Design the right upright of a stacker mast's moving stage. The fork carriage climbs inside it, while the upright itself climbs in a fixed rail outside. Heights are from the upright's lower end.

- Carriage: two rollers, 82 across and 28 wide, 343 apart, run on its inner side, with their centres from 39 up to 1,858. They press fore and aft with 15.5 kN each, in opposite directions.
- Fixed rail: two guide rollers on the upright's outer side, at heights 44 and 444. Their axis lies 6 nearer the truck's nose than the carriage rollers' axis. Each roller's stub has a round boss of 37.8.
- The centre of a carriage roller's tread lies 37.5 inward from the upright's outer face.
- A floor plate lies 3 below the lower end when the mast is down.
- Indoor use, 300 a year.

A channel gives the carriage rollers a track on both sides and a flat back for the guide rollers' stubs. I take rolled S355 channel, 114.3 × 50.8 with 15.9 walls, sawn to 1,881. That leaves 23 above the highest roller centre. Between the flanges are 82.55, so an 82 roller runs with half a millimetre of play. Rolling tolerance can use that up, so each rail is gauged, and its rollers are picked to suit from sizes in steps of 0.3.

The carriage's couple is 15.5 kN × 343 = 5.3 kNm. At the upper stub hole, the weakest section, this gives 68 MPa. The flange needs its thickness more: a roller presses 22 out from the web, and taken over 80 mm of length that makes about 100 MPa. At the highest roller centre only 23 + 40 = 63 mm are left to carry it, which makes about 127 MPa, still far below the steel's 355.

Two 38 holes through the web take the stubs' bosses, which are welded in. They sit 6 off the middle, as the fixed rail's track does. Near the middle of the depth they cost little bending strength.

CAD program (FreeCAD, mm):

```python
"""Inner rail right. It stands on z = 0; x runs from the truck's nose towards the fork tips, and y from the rail's outer face inward, so FORE here points out of that face."""

import FreeCAD as App
import Part
from FreeCAD import Vector

UP = Vector(0, 0, 1)
FORE = Vector(0, -1, 0)
RAIL_W, RAIL_H, RAIL_WALL = 114.3, 50.8, 15.875
OUTER_FRONT = -218
OUTER_Y = OUTER_FRONT + RAIL_W / 2
INNER_FRONT = OUTER_FRONT + 6
INNER_Z0 = 86
INNER_TOP = 1967
INNER_Y = INNER_FRONT + RAIL_W / 2
MAST_ROLLER_Z = (130, 530)
STUB_HOLE = 38


def outline(points):
    """A closed face in the XY plane."""
    corners = [Vector(x, y, 0) for x, y in points]
    return Part.Face(Part.makePolygon(corners + corners[:1]))


def pierce(shape, diameter, places, depth, way):
    """Holes through one wall, from places on its outside; way points out of the wall."""
    holes = [Part.makeCylinder(diameter / 2, depth + 1, place + way * 0.5, way * -1) for place in places]
    return shape.cut(holes)


def channel():
    """The rail's section: its back lies on the x axis."""
    w, h, t = RAIL_W / 2, RAIL_H, RAIL_WALL
    return outline([(-w, 0), (w, 0), (w, h), (w - t, h), (w - t, t), (t - w, t), (t - w, h), (-w, h)])


side = 1

rail = channel().extrude(UP * (INNER_TOP - INNER_Z0))
rail = pierce(rail, STUB_HOLE, [Vector(side * (OUTER_Y - INNER_Y), 0, z - INNER_Z0) for z in MAST_ROLLER_Z], RAIL_WALL, FORE)

result = rail
Part.show(result)
```
